A 76 g maze robot needs a base plate that also carries its circuits. Ten a year. Datum: centre line x 0, wheel axis y 0, nose toward −y, floor z 0.

- Top face at z 3.4. Parts 0.8 mm high hang underneath and must clear 1 mm floor steps.
- Side walls at |x| 16.5–21.7, y −28.9 to 23, take 2 mm screws at x ±19, y −22 and 20.5; tongues 9 × 1.2 mm reach down at |x| 20.5–21.7, y 0.
- Wheel gears and 24.5 mm tyres turn outboard of |x| 22, axis at z 12.25.
- A 29.5 mm fan above (0, −21.7) draws air from below.
- Upright boards, 0.8 mm thick, have 3.4 mm tabs: at (±27.4, −16.2), 9° off x, outer ends aft; (±15.7, −37.9), 45° off x, outer ends forward; (±30.3, 18.2), along y.
- Pins or pegs pass through it from a USB-C socket at (0, 35.65), a slide switch at (−10.8, 36) and a three-pin battery socket, 2.5 mm pitch, at (−11.3, 19.4). So do 0.7 mm motor leads: pairs 1.7 mm apart at (±11.4, −8.2), and the fan's at (28.4, −11.6) and (30.5, −11.9).
- A skid at y −42.5 pushes up with 15 N.
- Plan within 100 × 75 mm.

The plate must be stiff, thin and wired, so it is a routed FR4 circuit board.

Thickness is 1.2 mm. A 1.6 mm board would leave 1.0 mm under the hanging parts, which is no clearance over a 1 mm step. Bending holds: between the walls, 7.5 N × 16.5 mm over 20 mm of the nose gives 26 MPa.

The nose is an arc of 32.4 mm radius, with no corner to catch a post. The wheel bays start at x 21.5, 0.5 mm inside the gears, and run to y ±10.2. At the top face the tyre reaches 8.5 mm from its axis, so 1.7 mm stays free at each end.

Notches to x 20.4 keep the walls from moving inward by more than 0.1 mm. Slots for the upright boards are 1.0 mm wide and 4.9 mm long, so their round ends lie beyond the square tabs. The fan breathes through a 14 mm hole.

The model, in build123d:

```python
"""Main board. The solid's underside lies at z = 0, which is 2.2 mm above the floor; DECK and the planes on it count z from the floor."""

import math
from build123d import *

LEFT, RIGHT = 1, -1
SIDES = (LEFT, RIGHT)
CLEARANCE = 2.2
BOARD_T = 1.2
DECK = CLEARANCE + BOARD_T
NOSE_R, NOSE_Y = 32.4, -17.1
TAIL_Y, TAIL_R = 39.3, 6
WHEEL_BAY_X, WHEEL_BAY_Y, WHEEL_BAY_R = 21.5, 10.2, 2
ROUTER_R = 0.5
INLET_D = 14
SCREW_HOLE_D = 2.2
CARD_T = 0.8  # the upright boards
TAB_W = 3.4
SLOT_W = 1.0
MODULE = 0.5
WHEEL_TEETH, PINION_TEETH, ENCODER_TEETH = 40, 8, 22
PINION_SHIFT = 0.25
DRIVE_CENTRES = MODULE * ((WHEEL_TEETH + PINION_TEETH) / 2 + PINION_SHIFT)
ENCODER_CENTRES = MODULE * ((ENCODER_TEETH + PINION_TEETH) / 2 + PINION_SHIFT)
MOTOR_ANGLE = -20.5  # from the axle to the motor, below the horizontal
ENCODER_ANGLE = 27
MOTOR_Y = DRIVE_CENTRES * math.cos(math.radians(MOTOR_ANGLE))
ENCODER_Y = MOTOR_Y + ENCODER_CENTRES * math.cos(math.radians(ENCODER_ANGLE))
FAN_Y = -21.7
MOUNT_OUT = 21.7
MOUNT_X = 19  # the line of its screws
TONGUE_L = 10
TONGUE_T = 1.2
TONGUE_PLAY = 0.1
MOUNT_SCREWS_Y = (-22, 20.5)
ENCODER_CARD_X = 29.9
SENSOR_PLACES = {"front": (27.5, -16.6, 9), "side": (15.4, -38.2, -45)}
USB_AT = (0, 35.65)
SWITCH_AT = (-10.8, 36)
USB_LEGS = ((4.32, -3.13, 1.7), (4.32, 1.05, 1.2))
USB_PEG = (2.89, -2.6, 0.65)
SWITCH_PEG = (1.5, 0.33, 0.9)
BATTERY_SOCKET_AT = (-11.3, 19.4)
XH_PITCH = 2.5
XH_HOLE_D = 0.95
MOTOR_PADS_AT, MOTOR_PAD_PITCH = (11.4, -8.2), 1.7
FAN_PADS, LEAD_HOLE_D = ((28.4, -11.6), (30.5, -11.9)), 0.8


def polar(radius, angle):
    return radius * math.cos(math.radians(angle)), radius * math.sin(math.radians(angle))


def corners_at(sketch, test):
    return [v for v in sketch.vertices() if test(v.X, v.Y)]


def near(a, b):
    return abs(a - b) < 0.01


def sensor_plane(kind, side):
    """On the deck at the front face of an upright sensor board: y up, z straight ahead of that face."""
    x, y, bearing = SENSOR_PLACES[kind]
    ahead = Vector(*polar(1, side * bearing - 90))
    return Plane((side * x, y, DECK), x_dir=Vector(0, 0, 1).cross(ahead), z_dir=ahead)


def encoder_card_plane(side):
    """On the deck at the outer face of an upright encoder board: y up, z toward the centre line."""
    return Plane((side * (ENCODER_CARD_X + CARD_T), ENCODER_Y, DECK), x_dir=(0, -side, 0), z_dir=(-side, 0, 0))


def motor_pad(side, pole):
    return side * MOTOR_PADS_AT[0] + pole * MOTOR_PAD_PITCH / 2, MOTOR_PADS_AT[1]


def main_board_outline():
    """All that is routed: the edge, the fan inlet and the slots for the upright boards."""
    notch_x, notch_y = MOUNT_OUT - TONGUE_T - TONGUE_PLAY, TONGUE_L / 2 + TONGUE_PLAY
    with BuildSketch(mode=Mode.PRIVATE) as outline:
        with BuildLine():
            ThreePointArc((-NOSE_R, NOSE_Y), (0, NOSE_Y - NOSE_R), (NOSE_R, NOSE_Y))
            Polyline((NOSE_R, NOSE_Y), (NOSE_R, TAIL_Y), (-NOSE_R, TAIL_Y), (-NOSE_R, NOSE_Y))
        make_face()
        with GridLocations(2 * NOSE_R, 0, 2, 1):
            Rectangle(2 * (NOSE_R - WHEEL_BAY_X), 2 * WHEEL_BAY_Y, mode=Mode.SUBTRACT)
            Rectangle(2 * (NOSE_R - notch_x), 2 * notch_y, mode=Mode.SUBTRACT)
        fillet(corners_at(outline, lambda x, y: near(y, TAIL_Y)), TAIL_R)
        fillet(corners_at(outline, lambda x, y: near(abs(x), NOSE_R) and near(abs(y), WHEEL_BAY_Y)), WHEEL_BAY_R)
        fillet(corners_at(outline, lambda x, y: near(abs(x), notch_x) or near(abs(x), WHEEL_BAY_X) and near(abs(y), WHEEL_BAY_Y)), ROUTER_R)
        with Locations((0, FAN_Y)):
            Circle(INLET_D / 2, mode=Mode.SUBTRACT)
        cards = [(sensor_plane(kind, side), -CARD_T / 2) for kind in SENSOR_PLACES for side in SIDES]
        for plane, middle in cards + [(encoder_card_plane(side), CARD_T / 2) for side in SIDES]:
            at = plane.from_local_coords((0, 0, middle))
            with Locations((at.X, at.Y)):
                SlotCenterToCenter(TAB_W + ROUTER_R, SLOT_W, math.degrees(math.atan2(plane.x_dir.Y, plane.x_dir.X)), mode=Mode.SUBTRACT)
    return outline.sketch


with BuildPart() as board:
    extrude(main_board_outline(), BOARD_T)
    with BuildSketch():
        with Locations([(side * MOUNT_X, y) for side in SIDES for y in MOUNT_SCREWS_Y]):
            Circle(SCREW_HOLE_D / 2)
        with Locations(BATTERY_SOCKET_AT), GridLocations(XH_PITCH, 0, 3, 1):
            Circle(XH_HOLE_D / 2)
        with Locations(*FAN_PADS, *[motor_pad(side, pole) for side in SIDES for pole in (-1, 1)]):
            Circle(LEAD_HOLE_D / 2)
        for (x, y), (dx, dy, d) in ((USB_AT, USB_PEG), (SWITCH_AT, SWITCH_PEG)):
            with Locations((x - dx, y + dy), (x + dx, y + dy)):
                Circle(d / 2)
        for dx, dy, length in USB_LEGS:
            with Locations((USB_AT[0] - dx, USB_AT[1] + dy), (USB_AT[0] + dx, USB_AT[1] + dy)):
                SlotOverall(length, 0.6, 90)
    extrude(amount=BOARD_T, mode=Mode.SUBTRACT)

result = board.part
```
